- Top frame of a mobile robot's base: ties the posts together, steadies the mast and carries the decks.
- Datum: deck centre, x across, y rearward.
- Decks above: 390 x 600 mm, corners R35. M3 screws at y ±290, x ±27.5, ±82.5, ±137.5; and at x ±183, y 17, 163.5, 214, 268.
- Posts below, 12 mm square, M4 threads: x ±150, y ±137 and ±294. The decks lie flat over them.
- Wheel-well panels below: M3 at x ±148, y ±175 and ±256.
- Mast: 80 mm wide, back face at y -67, two M4 screws through it at x ±20. It pushes rearward or pulls forward with up to 570 N.
- Cable clamp behind the mast: M4 at x 10.
- Speakers, wiring and battery space need the middle open.
- Indoors; 2 a year.

Decks, mast, posts and wheel-well panels all meet at this one piece, so I make it a 10 mm plate of 6061-T6, thick enough for M3 threads right through and for M4 threads in its edges. It is laser cut and then drilled in a jig.

Two large openings leave 20 mm along the sides, 18 mm at the ends and a wider band over the wheels, which takes in the posts and panel screws. The post screws are countersunk so that the decks lie flat.

Between the openings an 18 mm bar crosses behind the mast. Treated as a beam on 350 mm supports, it sees 285 x 155 = 44,200 N mm at the mast screws. With a 4 mm thread through its middle the section modulus is 6 x 18² / 6 = 324 mm³, so the stress is 136 MPa, under the alloy's 240.

The model, in build123d:

```python
"""Deck frame."""

from build123d import *

CLEAR = {2: 2.4, 2.5: 2.9, 3: 3.4, 4: 4.5, 5: 5.5}  # ISO 273 clearance holes
PITCH = {2: 0.4, 2.5: 0.45, 3: 0.5, 4: 0.7, 5: 0.8}
SINK = {2.5: 5.7, 3: 6.8, 4: 9.1}  # countersinks for ISO 10642 heads
DECK_W, DECK_L, DECK_R, LAYER = 390, 600, 35, 10
RING = 20
WELL_X = 160
WELL_Y = 131
END_Y = DECK_L / 2
CORNER_T = 4
POST = 12  # posts
POST_X, POST_YS = WELL_X - CORNER_T - POST / 2, (WELL_Y + POST / 2, END_Y - POST / 2)
POSTS = [(sx * POST_X, sy * y) for sx in (-1, 1) for sy in (-1, 1) for y in POST_YS]
WELL_SCREW_X, WELL_SCREW_YS = 148, (175, 256)
DECK_ROW = [(-137.5 + 55 * k, END_Y - RING / 2) for k in range(6)]
DECK_SIDE_X = 183
FRONT_SCREWS = [(x, -y) for x, y in DECK_ROW]
REAR_SCREWS = DECK_ROW + [(s * DECK_SIDE_X, y) for s in (-1, 1) for y in (214, 268)]
SHELF_YS = (5, 287)
SIDE_LEG_YS = (133, 194)
SHELF_SCREWS = [(s * DECK_SIDE_X, y) for s in (-1, 1) for y in (SHELF_YS[0] + 12, sum(SIDE_LEG_YS) / 2)]
MAST_D = 20
MAST_Y = -77
MAST_BACK = MAST_Y + MAST_D / 2
MAST_CELLS = (-30, -10, 10, 30)
GUSSET_X = 20
LOOM_CLIP_X = MAST_CELLS[2]
CROSS_BAR = 18
DOWN = (Align.CENTER, Align.CENTER, Align.MAX)
CUT = Mode.SUBTRACT


def level(z, way=1):
    """The plane at height z, in which x and y stay as they are; holes go in against `way`."""
    return lambda x, y: Plane((x, y, z), x_dir=(1, 0, 0), z_dir=(0, 0, way))


def facing_y(y, way=1):
    return lambda x, z: Plane((x, y, z), x_dir=(1, 0, 0), z_dir=(0, way, 0))


def holes(face, spots, d, depth):
    with Locations(*[face(*spot).location for spot in spots]):
        Cylinder(d / 2, depth, align=DOWN, mode=CUT)


def tapped(face, spots, d, depth, pitches=3):
    """Blind threads, drilled some pitches deeper."""
    holes(face, spots, d, depth)
    holes(face, spots, d - PITCH[d], depth + pitches * PITCH[d])


def countersunk(face, spots, d, depth, bore=None, wider=0):
    top, bore = SINK[d] + wider, bore or CLEAR[d]
    holes(face, spots, bore, depth)
    with Locations(*[face(*spot).location for spot in spots]):
        Cone(bore / 2, top / 2, (top - bore) / 2, align=DOWN, mode=CUT)


def slab(sketch, z0, z1, mode=Mode.ADD):
    extrude(Plane.XY.offset(z0) * sketch, amount=z1 - z0, dir=(0, 0, 1), mode=mode)


def polygon(points, radii=0):
    """A polygon whose corners are rounded, all alike or each by its own radius."""
    radii = radii if isinstance(radii, list) else [radii] * len(points)
    face = Face(Wire.make_polygon([(*p, 0) for p in points]))
    face = face if face.normal_at().Z > 0 else -face
    for point, r in zip(points, radii):
        if r:
            face = face.fillet_2d(r, [face.vertices().sort_by_distance((*point, 0))[0]])
    return face


def rect(x0, x1, y0, y1, r=0):
    return polygon([(x0, y0), (x1, y0), (x1, y1), (x0, y1)], r)


def both_sides(half):
    """The outline whose half at +x is given from bottom to top."""
    return half + [(-x, y) for x, y in half[::-1]]


WELL_SCREWS = [(sx * WELL_SCREW_X, sy * y) for sx in (-1, 1) for sy in (-1, 1) for y in WELL_SCREW_YS]


def deck_outline():
    return rect(-DECK_W / 2, DECK_W / 2, -END_Y, END_Y, DECK_R)


bay, side, end, step = POST_X - 9, DECK_W / 2 - RING, END_Y - 18, WELL_Y - 8
with BuildPart() as frame:
    slab(deck_outline(), 0, LAYER)
    slab(polygon(both_sides([(bay, -end), (bay, -step), (side, -step), (side, MAST_BACK)]), 6), 0, LAYER, CUT)  # openings
    slab(rect(2 - WELL_X, WELL_X - 2, 6 - WELL_SCREW_YS[1], -6 - WELL_SCREW_YS[0], 6), 0, LAYER, CUT)
    slab(polygon(both_sides([(side, MAST_BACK + CROSS_BAR), (side, step), (bay, step), (bay, end)]), 6), 0, LAYER, CUT)
    countersunk(level(LAYER), POSTS, 4, LAYER)
    holes(level(LAYER), FRONT_SCREWS + REAR_SCREWS + SHELF_SCREWS + WELL_SCREWS, 3, LAYER)
    tapped(facing_y(MAST_BACK + CROSS_BAR), [(LOOM_CLIP_X, LAYER / 2)], 4, 8)
    tapped(facing_y(MAST_BACK, -1), [(s * GUSSET_X, LAYER / 2) for s in (-1, 1)], 4, 12)

result = frame.part
```
